Through this pane in the lid of a pool robot the owner sees how full the filter is. Measured from the middle of its straight edge, the lid's rebate is 2.2 mm deep and 168.4 to each side, narrows to 150.4 at 90 mm forward and ends in a slight outward bow between corners of radius 6.4; the skin around it is crowned to a radius of 1,000, but turns down into a shoulder over the outer 15 to 18 mm of each side, where it ends 2 to 3.5 mm below that crown, and falls by 20 mm from the straight edge to the bow, and the lid has four round wells, 6.8 across with a 3.3 hole in the floor, at (±133, 11) and (±124, 82), whose floors lie 11 below the skin. Under the pane the lid is open over 280 x 52 mm, from 20 to 72 mm forward. The pane carries a name plate of 70 x 16 mm, lets out air trapped beneath it, lives in sun and chlorinated water, and is needed 20,000 times a year.

The pane must be seen through, follow a curved skin and survive knocks at the poolside, so it is moulded in tinted PC. It is 2 mm thick and 336 mm wide, which leaves a seam of 0.4 in the rebate.

Four bosses reach down into the lid's wells. They are 5.9 across at the foot and thicken upward for draft. Each has a 2.5 pilot for a 2.9 screw from below, so no screw shows outside. The pilot ends 3 mm under the outer skin. PC cracks round tight screws and at sharp corners. It wants a pilot of about 0.85 of the screw: 2.5 is 0.86, where 2.3 would be only 0.79. Each boss has a radius of 0.5 at its root, small enough to clear the rim of the well.

The vent, about 5 mm wide, lies 23 mm from the straight edge, just inside the highest side of the lid's opening, where air gathers. The pane is higher still near its edge, but the opening begins only 20 mm from there: a vent at 9 mm would stand over the lid's ledge with a gap of 0.2, and the air in the opening would stay under the pane.

A field of 70.5 x 16, sunk by 0.3, places the name plate and shields its edge. The slope of the skin gives the plate 0.5 of play across, but none lengthwise, so the field is 0.5 longer than the plate.

The part in CadQuery (millimetres):

```python
"""Window. z is up and y runs forward; the middle of the straight edge lies at about (0, 77, 257.7) on the outer skin."""

import math
import cadquery as cq

BOTH = (-1, 1)
DRAFT = 0.7
FINE_DRAFT = 0.55
SMALL_BOSS_D = 6.2
SMALL_PILOT_D = 2.5  # wide enough for a screw of 2.9 in PC
SEAT_R = 0.5  # inside corners where another piece stands close
HULL = [
    (0, 189.0, 261.8, 88, 48, 51, 0.50, 400),
    (27, 188.7, 261.3, 88, 45, 48, 0.55, 400),
    (54, 187.8, 259.8, 89, 39, 41, 0.64, 400),
    (81, 186.0, 257.3, 91, 36, 38, 0.68, 380),
    (108, 183.0, 253.3, 94, 36, 36, 0.67, 330),
    (135, 178.6, 247.7, 100, 37, 34, 0.65, 270),
    (162, 172.3, 240.2, 108, 38, 32, 0.62, 210),
    (190, 163.3, 230.8, 119.5, 40, 30, 0.60, 150),
]
CROWN_R, BELLY_R, WAIST_Z = 1000, 1150, 174
WINDOW_T = 2
WINDOW_SCREWS = [(s * x, y) for s in BOTH for x, y in ((133, 88), (124, 159))]
BADGE_Y, BADGE_L, BADGE_W, BADGE_SUNK = 140, 70.5, 16, 0.3  # the name plate is 70 long


def lean(height, angle=DRAFT):
    """How far a drafted wall leans over that height."""
    return height * math.tan(math.radians(angle))


def cone(at, length, d, taper=DRAFT):
    """A boss or core pin that is d across at its start and narrows by its draft."""
    return cq.Workplane(obj=cq.Solid.makeCone(d / 2, d / 2 - lean(length, taper), length, cq.Vector(*at), cq.Vector(0, 0, 1)))


def pilot(at, depth, d):
    """The cored hole for a thread-forming screw, d across half way down."""
    return cone(at, depth, d + lean(depth, FINE_DRAFT), FINE_DRAFT)


def inset(points, by):
    """A counter-clockwise polygon with every side moved inward."""
    corners = [cq.Vector(*p) for p in points]
    inward = [cq.Vector(0, 0, 1).cross(b - a).normalized() for a, b in zip(corners, corners[1:] + corners[:1])]
    moved = [p + (m + n) * (by / (1 + m.dot(n))) for p, m, n in zip(corners, inward[-1:] + inward, inward)]
    return [(p.x, p.y) for p in moved]


def curves(points, degrees):
    """The control points of each curve in a closed chain of Bezier curves."""
    ring = [*points, points[0]]
    return [ring[sum(degrees[:k]):sum(degrees[:k + 1]) + 1] for k in range(len(degrees))]


PILLOW = [2, 3, 2, 3, 2, 3, 2, 3]


def pillow(w, top, bottom, rx, rz, full, flank_r, low=(42, 30)):
    """Control points of a section of the shell: crowned top, flanks and belly, joined by four shoulders."""

    def shoulder(edge, way, radius, wide, high):
        xa = w - wide
        za = edge - way * xa**2 / (2 * radius)
        zb = za - way * high
        xb = w - (zb - WAIST_Z) ** 2 / (2 * flank_r)
        m, n = -way * xa / radius, -(zb - WAIST_Z) / flank_r
        z = (za + m * (xb - xa - n * zb)) / (1 - m * n)
        x = xb + n * (z - zb)
        return [(xa, za), (xa + full * (x - xa), za + full * (z - za)), (xb + full * (x - xb), zb + full * (z - zb)), (xb, zb)]

    upper, lower = shoulder(top, 1, CROWN_R, rx, rz), shoulder(bottom, -1, BELLY_R, *low)
    za, zb = upper[3][1], lower[3][1]
    side = [*lower, (w - (za - WAIST_Z) * (zb - WAIST_Z) / (2 * flank_r), (za + zb) / 2), *upper[::-1]]
    other = [(-x, z) for x, z in reversed(side)]
    return [other[-1], (0, 2 * bottom - lower[0][1]), *side, (0, 2 * top - upper[0][1]), *other[:-1]]


def section(y, points):
    """The closed outline of the shell across y."""
    chain = curves([cq.Vector(x, y, z) for x, z in points], PILLOW)
    return cq.Wire.assembleEdges([cq.Edge.makeBezier(c) for c in chain])


def hull(depth=0.0):
    """The smooth body that every cover of the shell is cut from, or the body that lies depth under its skin."""
    rows = [(-r[0], *r[1:]) for r in HULL[:0:-1]] + HULL
    return cq.Workplane(obj=cq.Solid.makeLoft([section(r[0], inset(pillow(*r[1:]), depth)) for r in rows]))


def hull_row(y):
    a, b = next((a, b) for a, b in zip(HULL, HULL[1:]) if abs(y) <= b[0])
    return [u + (v - u) * (abs(y) - a[0]) / (b[0] - a[0]) for u, v in zip(a, b)]


def crown(x, y):
    """Height of the shell's top."""
    return hull_row(y)[2] - x * x / (2 * CROWN_R)


def window_zone():
    """The window as seen from above."""
    # ends of the corner rounds of radius 6, on the side and on the curved edge
    side_x, side_y = 150.93283, 162.33588
    top_x, top_y = 145.2429, 167.15606
    return (
        cq.Workplane("XY", origin=(0, 0, 200))
        .moveTo(-168, 77)
        .lineTo(168, 77)
        .lineTo(side_x, side_y)
        .tangentArcPoint((top_x, top_y), relative=False)
        .bezier([(0, 171.84394), (-top_x, top_y)], includeCurrent=True)
        .tangentArcPoint((-side_x, side_y), relative=False)
        .close()
        .extrude(70)
    )


def window_seat(x, y):
    """Height at which a boss of the window stands on the lid."""
    return round(crown(x, y) - 11, 1)


window = hull().intersect(window_zone()).cut(hull(WINDOW_T))

boss_limit = hull(1)
for x, y in WINDOW_SCREWS:
    seat = window_seat(x, y)
    window = window.union(cone((x, y, seat), 14, SMALL_BOSS_D - 0.3, -DRAFT).intersect(boss_limit))
    window = (
        window.edges()
        .filter(lambda e: math.dist(e.positionAt(0.5).toTuple()[:2], (x, y)) < SMALL_BOSS_D and e.positionAt(0.5).z > seat + 6)
        .fillet(SEAT_R)
    )
    window = window.cut(pilot((x, y, seat - 1), 9, SMALL_PILOT_D))

window = window.cut(cone((0, 100, 245), 20, 5, -1))  # air vent, just inside the highest side of the lid's opening

# field for the name plate
badge = (
    cq.Workplane("XY", origin=(0, BADGE_Y, 235))
    .rect(BADGE_L, BADGE_W)
    .extrude(25)
    .edges("|Z")
    .fillet(2)
    .cut(hull(BADGE_SUNK))
)
result = window.cut(badge)
```
